This is the fixed axle of a track wheel on a mower. Two bearings with a 20 mm bore, each 14 mm wide, sit side by side on it, 14 mm to either side of the wheel's middle; their inner rings are 28.6 mm across. The axle stands between two 3 mm beam walls whose inner faces are 51 mm either side of the middle, and an M10 x 25 bolt through each wall clamps it with about 20 kN. On one side a loose sleeve, 37 mm long with a 20.25 mm bore, fills the space between bearing and wall. The wheel load peaks at 4.5 kN and the axle does not turn. It works in mud and must come apart after years outside. We need 6,000 a year.

One end carries a solid 25 mm collar up to the first bearing, and the other stays slim so that both bearings and the sleeve slide on from there. The piece is turned from C45 bar and zinc plated.

The seat is 19.99 mm, a sliding fit, since the inner rings stand still and have to come off again. That is its size after plating: 8 µm of zinc adds 0.016 mm to the diameter, so the seat is turned to 19.974 mm. Beyond it the shank drops to 19.8 mm, so the bearings pass freely. Taken as simply supported at the walls, the seat sees 2,250 N x 44 mm = 99 N m, or 126 MPa.

The slim end stops 0.3 mm short of the wall. The wall therefore presses on the sleeve first and clamps the inner rings against the collar. Both ends are tapped M10, 26 mm deep, which is more than a 25 mm bolt needs behind a 3 mm wall.

The model, in build123d:

```python
"""Axle."""

import math
from build123d import *

DOWN = (Align.CENTER, Align.CENTER, Align.MAX)
Z = Vector(0, 0, 1)
BEARING_BORE = 20
BEARING_W = 14
AXLE_SEAT_D = BEARING_BORE - 0.01
BEAM_T = 3
BEAM_W = 108
AXLE_L, AXLE_D, AXLE_TAP = BEAM_W - 2 * BEAM_T, 25, 26
AXLE_SHORT = 0.3
SHANK_D = 19.8


def outline(*corners):
    """A face through (x, y) corners; a third number rounds that corner."""
    points, arcs, edges = [Vector(c[0], c[1]) for c in corners], [], []
    for before, here, after, corner in zip(points[-1:] + points, points, points[1:] + points[:1], corners):
        a, b, r = (before - here).normalized(), (after - here).normalized(), corner[2] if len(corner) > 2 else 0
        half = math.radians(a.get_angle(b)) / 2
        arcs.append((here + a * r / math.tan(half), here + (a + b).normalized() * (r / math.sin(half) - r), here + b * r / math.tan(half)) if r else (here,))
    for arc, following in zip(arcs, arcs[1:] + arcs[:1]):
        if len(arc) == 3:
            edges.append(Edge.make_three_point_arc(*arc))
        if (following[0] - arc[-1]).length > 1e-6:
            edges.append(Edge.make_line(arc[-1], following[0]))
    return Face(Wire(edges))


half, end = AXLE_L / 2, AXLE_L / 2 - AXLE_SHORT
with BuildPart() as axle:
    with BuildSketch(Plane.XZ):
        seat, shank, collar = AXLE_SEAT_D / 2, SHANK_D / 2, AXLE_D / 2
        add(outline((0, -half), (collar - 0.5, -half), (collar, 0.5 - half), (collar, -BEARING_W), (seat, -BEARING_W), (seat, BEARING_W), (shank, BEARING_W + 1),
                    (shank, end - 1), (shank - 1, end), (0, end)))
    revolve(axis=Axis.Z)
    with Locations(Plane.XY.offset(end), Plane((0, 0, -half), z_dir=-Z)):
        Cylinder(5, AXLE_TAP, align=DOWN, mode=Mode.SUBTRACT)  # M10
        Cylinder(4.25, AXLE_TAP + 4, align=DOWN, mode=Mode.SUBTRACT)

result = axle.part
```
